The thigh of our artificial leg needs a tube between two clamps. Each clamp is made of titanium, grips a standard 30 mm outside diameter over 29 mm of length and has an internal stop; for the first wearer the two stops are 102 mm apart. Other wearers will need other lengths, so a fitter has to be able to shorten it.

At every step it carries up to 92 N m of bending, 35 N m of twist and about 1 kN along its length, for a wearer of 100 kg. It's worn against clothing and gets sweat and rain. Every gram counts. 150 a year.

With the outside fixed at 30 mm, only the wall and the alloy are open. Drawn 6061-T6 tube is a stock item that a fitter can saw, and anodising protects it from sweat. A sawn end is bare, and sweat would corrode it against the titanium clamp, so the fitter coats that end with lacquer.

A 2 mm wall gives a section modulus of 1,155 mm³, so 92 N m makes 80 MPa. The axial load adds 1,000 / 176 = 6 MPa, and the twist 35,000 / 2,310 = 15 MPa of shear, about 90 MPa together. That is well below the yield of about 240 MPa and just under the alloy's fatigue strength of about 95. A 1 mm wall has 639 mm³ and would reach 144 MPa, too much for a load at every step.

The tube is cut 102 mm long to fill the space between the stops, and weighs about 48 g. It has no holes or slots, which would start cracks; the clamps hold it by friction. Cracks can still start at the clamps' mouths, where the tube rubs as it bends. That can halve the fatigue strength, to about 48 MPa. The stress swings between nothing and 90 MPa, which is 45 either way about a mean of 45. With a tensile strength of about 310 MPa, that mean lowers the 48 to 48 × (1 - 45 / 310) = 41, so the tube as drawn falls short there. The wall must grow to 2.5 mm: its section modulus of 1,372 mm³ brings the 90 MPa down to 75, which is 37.5 either way where 42 is allowed, for 11 g more. Such a tube in its clamps must stand 3 million cycles of these loads before anyone walks on it.

CAD program (build123d, mm):

```python
"""Thigh tube. z runs along it from 10 mm outside the first stop; THIGH_L ends 10 mm outside the other."""

import math
from collections import namedtuple
from build123d import *

Arc = namedtuple("Arc", "a b radius")
Z = Vector(0, 0, 1)


def sin(angle):
    return math.sin(math.radians(angle))


def tan(angle):
    return math.tan(math.radians(angle))


def box_corners(a0, b0, a1, b1, radius=0):
    return [(a0, b0, radius), (a1, b0, radius), (a1, b1, radius), (a0, b1, radius)]


SEAL_LEAD = 20  # degrees, the slope of a lead-in cone; this tube has none
THIGH_L = 122
THIGH_D = 30
THIGH_WALL = 2
TUBE_STOP = 10


def segments(points):
    """An outline as pieces (start, end, middle), where middle is None on a straight one."""
    flat, ends = [Vector(p[0], p[1]) for p in points], []
    for k, (point, here) in enumerate(zip(points, flat)):
        before, after = flat[k - 1] - here, flat[(k + 1) % len(flat)] - here
        if isinstance(point, Arc):
            rise = abs(point.radius) - math.sqrt(max(point.radius**2 - before.length**2 / 4, 0))
            ends.append((here, here + before / 2 + Z.cross(before).normalized() * math.copysign(rise, point.radius)))
        elif len(point) > 2 and point[2]:
            u, v = before.normalized(), after.normalized()
            half = math.degrees(math.acos(u.dot(v))) / 2
            ends += [(here + u * point[2] / tan(half), None),
                     (here + v * point[2] / tan(half), here + (u + v).normalized() * point[2] * (1 / sin(half) - 1))]
        else:
            ends.append((here, None))
    return [(ends[k - 1][0], end, middle) for k, (end, middle) in enumerate(ends) if (end - ends[k - 1][0]).length > 1e-6]


def outline(points, plane=Plane.XY):
    return plane * Face(Wire([Edge.make_three_point_arc(a, m, b) if m is not None else Edge.make_line(a, b) for a, b, m in segments(points)]))


def drill(holes):
    """Cuts holes in the open part. A blind thread has its core hole 1.5 pitches deeper, a blind reamed hole its pilot."""
    cutters = []
    for h in holes:
        mouth = Plane(Vector(h.at), z_dir=h.along)
        if h.kind == "sink":
            cutters.append(Solid.make_cone(h.d / 2, 0, h.depth, mouth))
            continue
        if h.kind == "lead":
            cutters.append(Solid.make_cone(h.d / 2 + h.depth * tan(SEAL_LEAD), h.d / 2, h.depth, mouth))
            continue
        cutters.append(Solid.make_cylinder(h.d / 2, h.depth, mouth))
        if h.kind == "tap" and not h.through:
            cutters.append(Solid.make_cylinder((h.d - h.pitch) / 2, h.depth + 1.5 * h.pitch, mouth))
        if h.kind == "ream" and not h.through:
            cutters.append(Solid.make_cylinder(h.d / 2 - 0.1, h.depth + 0.5, mouth))
    for cutter in cutters:
        add(cutter, mode=Mode.SUBTRACT)


points = box_corners(THIGH_D / 2 - THIGH_WALL, TUBE_STOP, THIGH_D / 2, THIGH_L - TUBE_STOP)
holes = ()

with BuildPart() as piece:
    revolve(outline(points, Plane.XZ), Axis.Z)
    drill(holes)

result = piece.part
```
